- Stands on a robot's lower link. The upper link turns round it on bearings, and it holds a small belt pulley still.
- Datum: z 0 on the seat in the lower link; mm.
- Seat: 38 bore, with holes for M3 screws from below on a 29 circle, at 45 degrees to the link.
- Bearings: two, 15 x 24 x 5, with a spacer between, filling z 10 to 38. The turning hub reaches down to z 5.7, with a 25.5 bore there.
- Pulley: z 38 to 51 on the shaft, bore 11.96 with two flats 10.56 apart. An M12 x 1 nut above it, to z 56.6, preloads the bearings.
- Belt pull 516 N at z 50, with 7.8 N m, when the hand is caught at full reach.
- A 4 mm vacuum tube comes up from a groove in the seat; a bush of 8 mm outside lines the top.
- 200 a year.

Bearing seats, shoulder and foot must share one axis, so the shaft is turned in one piece from 303 and passivated. Only the flats are milled.

The foot is 38 mm across and 5 mm high, which keeps 0.7 mm under the turning hub. Four M3 threads take the screws from below. A 17.5 mm collar lifts the lower bearing to z 10 and touches only its inner ring.

Above the bearings the shaft steps down to 12 mm, half a millimetre below the pulley, so the nut's force reaches the bearings and not the step. The flats, 10.6 mm apart, press into the pulley and hold it without play. Bending at the step, across the flats, is 516 × 12.5 / 123 = 52 MPa.

The bore is 8 mm for the bush. At the foot it opens in a cone to 18 mm, so that the tube can bend into its groove.

CAD program (CadQuery, mm):

```python
"""Elbow shaft."""

import cadquery as cq

FOOT_D = 38
FOOT_H = 5
FOOT_CIRCLE = 29
ELBOW_COLLAR = 10
COLLAR_D = 17.5
JOINT_D = 15
JOINT_BORE = 8
JOINT_SPACER = 18
NECK_D = 12
NECK_FLATS = 10.6
ELBOW_NUT_SEAT = 13
LOCKNUT_H, THREAD_PAST = 5.4, 0.6
BEARING = {"628": (8, 24, 8), "6000": (10, 26, 8), "7001": (12, 28, 8), "6803": (17, 26, 5), "71802": (15, 24, 5)}
LEAD_IN = 0.4

JOINT_W = BEARING["71802"][2]
JOINT_H = 2 * JOINT_W + JOINT_SPACER  # over both bearings
ELBOW_NECK = ELBOW_COLLAR + JOINT_H - 0.5
ELBOW_END = ELBOW_COLLAR + JOINT_H + ELBOW_NUT_SEAT + LOCKNUT_H + THREAD_PAST

# Outer corners get a lead-in where there is room.
foot_r, collar_r, joint_r, neck_r, bore_r = (d / 2 for d in (FOOT_D - 0.04, COLLAR_D, JOINT_D, NECK_D, JOINT_BORE))
collar_lead = min(LEAD_IN, 0.2 * (collar_r - joint_r))
joint_lead = min(LEAD_IN, 0.2 * (joint_r - neck_r))

# Half section (r, z) of the turned piece
section = [
    (18 / 2, 0),
    (foot_r - LEAD_IN, 0),
    (foot_r, LEAD_IN),
    (foot_r, FOOT_H - LEAD_IN),
    (foot_r - LEAD_IN, FOOT_H),
    (collar_r, FOOT_H),
    (collar_r, ELBOW_COLLAR - collar_lead),
    (collar_r - collar_lead, ELBOW_COLLAR),
    (joint_r, ELBOW_COLLAR),
    (joint_r, ELBOW_NECK - joint_lead),
    (joint_r - joint_lead, ELBOW_NECK),
    (neck_r, ELBOW_NECK),
    (neck_r, ELBOW_END - LEAD_IN),
    (neck_r - LEAD_IN, ELBOW_END),
    (bore_r + LEAD_IN, ELBOW_END),
    (bore_r, ELBOW_END - LEAD_IN),
    (bore_r, FOOT_H),
]

shaft = cq.Workplane("XZ").polyline(section).close().revolve(360, (0, 0, 0), (0, 1, 0))

# two flats carry the pulley's torque
flats = (
    cq.Workplane("XY", origin=(0, 0, ELBOW_NECK))
    .pushPoints([(0, s * (NECK_FLATS / 2 + 1)) for s in (-1, 1)])
    .box(NECK_D, 2, ELBOW_END - ELBOW_NECK, centered=(True, True, False))
)

foot_holes = cq.Workplane("XY").polarArray(FOOT_CIRCLE / 2, 45, 360, 4).circle(3 / 2).extrude(FOOT_H)

result = shaft.cut(flats).cut(foot_holes)
```
